- Closes the first stage of a rotary vane vacuum pump, carries the steel rotor's front journal and holds the whole cartridge on the housing.
- Datum: shaft axis; x right, y up, seen from the cartridge, in mm.
- Housing: seat Ø52, 17 deep; M8 threads at (±48,−58), (0,87). Its oil pocket, x ±53, reaches up to y=−62 behind the plate and must vent.
- Ways through: inlet Ø20 at (22,50), ballast Ø5 at (−35,34), seal oil Ø6 at (−8,77). O-rings in the housing's face surround inlet and ballast, their grooves reaching x=±57 and y=92; one in the stator's face surrounds bore, ports and galleries. All press on flat metal of this plate.
- Stator: bore Ø90 centred at (0,−9); M8 tie screws at (±48,−41), (±48,48); dowels Ø6 at (±40,62); oil gallery at (0,42).
- Rotor: Ø71.9, 100 long, 0.08 end play in all; journal Ø29.95×24, then Ø25 with a seal 25×40×7.
- Bearing load at 1,440 rpm: about 0.14×72×100/2 = 500 N.
- 3,000 a year.

This plate is bearing, seal face and mounting at once. Cast iron does all three: under oil it runs well against steel, and it grows with heat nearly as the rotor does. It is sand cast, milled and bored, and the face toward the rotor is ground, since end play is only 0.08 mm.

- A nose of Ø51.95 mm, 13 mm long, centres the cartridge in the housing.
- The Ø30 mm bearing is 24.5 mm long, just past the journal's end. Its load is 500 / (30 × 24) = 0.7 MPa, low enough to need no bush.
- The shaft seal's seat, Ø40 × 8.5 mm, lies in the nose, right behind the bearing.
- A slot 3 mm wide leads oil from the gallery down to the bearing. It runs above the shaft, where the rotor comes closest to the bore and needs the oil film.
- The plate is 20 mm thick, with 14 mm of thread for the tie screws.
- Notches beside the lower ears rise to about y = −56, above the oil pocket, and let its air out.

CAD program (build123d, mm):

```python
"""Front plate."""

from math import cos, radians, tan
from build123d import *

Z = Vector(0, 0, 1)
CENTRE = [(0, 0)]
HIGH = (Align.CENTER, Align.CENTER, Align.MAX)
M8 = (8, 1.25, 6.8)
CLEAR_M8 = 9
DOWEL_D = 6
DOWEL_DEPTH = 6.5
SEAL_LEAD, BEARING_LEAD, LEAD_ANGLE = 1.2, 0.8, 30  # chamfers at the mouths of seal seats and bearings
NOSE_D = 52
NOSE_L = 13
SEAL_SEAT_L = 8.5
MOUNTS = [(-48, -58), (48, -58), (0, 87)]  # screws that hold the cartridge, metal on metal
OFFSET = 9
PLAY = 0.05
FRONT_T = 20
STACK_R = 55
FRONT_W = 122
FRONT_LOW = -67
FRONT_TOP = 98
TIES, TIE_DEPTH = [(x, y) for x in (-48, 48) for y in (-41, 48)], 14
DOWELS = [(-40, 62), (40, 62)]
INLET_PORT = [(22, 50), (31, 11)]
INLET_PORT_W = 20
JOURNAL_D = 30
SEAL_OD = 40
TROUGH_HOLE_Y = 77
GALLERY = (0, 42)
GALLERY_D = 5
OIL_WAY, OIL_WAY_W, OIL_WAY_DEPTH = [GALLERY, (0, 10)], 3, 1.5
SEAL_FEED = [(-8, TROUGH_HOLE_Y), (-8, 26), (-6, 20)]
SEAL_FEED_W = 6
BALLAST_GALLERY = (-35, 34)


def at(points, z):
    return [(x, y, z) for x, y in points]


def outline(*corners):
    """A face from corners (x, y) or (x, y, radius)."""
    turn = sum(a[0] * b[1] - a[1] * b[0] for a, b in zip(corners, corners[1:] + corners[:1]))
    with BuildSketch() as sketch:
        Polygon(*[c[:2] for c in corners[::1 if turn > 0 else -1]], align=None)
        for r in sorted({c[2] for c in corners if len(c) > 2}):
            fillet([v for v in sketch.vertices() if any(c[2:] == (r,) and abs(v.X - c[0]) + abs(v.Y - c[1]) < 1e-4 for c in corners)], r)
    return sketch.face()


def mirrored(corners):
    return [(-x, *rest) for x, *rest in reversed(corners)]


def track(path, width):
    """What a round cutter sweeps along a path."""
    with BuildSketch() as sketch:
        for a, b in zip(path, path[1:]):
            SlotCenterPoint((Vector(a) + Vector(b)) / 2, b, width)
    return sketch.face()


def drafted(face, z0, z1, angle=0):
    """The face, set at z0 and drawn to z1, narrowing by the angle."""
    way = Z * abs(z1 - z0)
    solid = Solid.extrude_taper(face, way, angle) if angle else Solid.extrude(face, way)
    return Pos(Z=z0) * (solid if z1 > z0 else solid.mirror(Plane.XY))


def cut(*solids):
    add(list(solids), mode=Mode.SUBTRACT)


def holes(mouths, out, d, depth):
    cut(*[Solid.make_cylinder(d / 2, depth, Plane(mouth, z_dir=-out)) for mouth in mouths])


def tapped(mouths, out, thread, depth):
    d, pitch, drill = thread
    holes(mouths, out, d, depth)
    holes(mouths, out, drill, depth + 2 * pitch)


def dowel_holes(mouths, out, depth=DOWEL_DEPTH):
    holes(mouths, out, DOWEL_D, depth)
    holes(mouths, out, DOWEL_D - 0.2, depth + 1)


def lead_in(z, out, d, depth):
    """A chamfer at the mouth of a bore on the shaft's axis."""
    cut(Solid.make_cone(d / 2 + depth * tan(radians(LEAD_ANGLE)), d / 2, depth, Plane((0, 0, z), z_dir=-out)))


def belly(slope):
    """The lowest corner, whose round follows the bore."""
    return 0, -OFFSET - STACK_R / cos(radians(slope)), STACK_R


def front_section():
    """The notches beside its ears vent the housing's sump."""
    side = [(FRONT_W / 2, FRONT_TOP, 10), (FRONT_W / 2, FRONT_LOW, 9), (39, FRONT_LOW, 5), (33, -55.5, 4)]
    return outline(*side, belly(20), *mirrored(side))


def iron_block(section, length, stock=0):
    """A sand casting parted at half its length; stock, if any is given, goes on both faces."""
    with BuildPart() as block:
        extrude(section, length / 2 + stock, dir=Z)
        draft(block.faces().filter_by(Axis.Z, reverse=True), Plane.XY, 1)
        mirror(about=Plane.XY)
    return Pos(Z=length / 2) * block.part


def oil_way(path, z):
    """Feeds a bearing and the rotor's face, along the line where the rotor seals."""
    cut(drafted(track(path, OIL_WAY_W), z - OIL_WAY_DEPTH, z + OIL_WAY_DEPTH))


with BuildPart() as plate:
    add(iron_block(front_section(), FRONT_T))
    Cylinder((NOSE_D - PLAY) / 2, NOSE_L, align=HIGH)
    holes(at(CENTRE, FRONT_T), Z, JOURNAL_D, FRONT_T + NOSE_L)
    lead_in(FRONT_T, Z, JOURNAL_D, BEARING_LEAD)
    holes(at(CENTRE, -NOSE_L), -Z, SEAL_OD, SEAL_SEAT_L)
    lead_in(-NOSE_L, -Z, SEAL_OD, SEAL_LEAD)
    tapped(at(TIES, FRONT_T), Z, M8, TIE_DEPTH)
    dowel_holes(at(DOWELS, FRONT_T), Z)
    for points, d in ((MOUNTS, CLEAR_M8), (INLET_PORT[:1], INLET_PORT_W), ([BALLAST_GALLERY], GALLERY_D), (SEAL_FEED[:1], SEAL_FEED_W)):
        holes(at(points, 0), -Z, d, FRONT_T)
    oil_way(OIL_WAY, FRONT_T)

result = plate.part
```
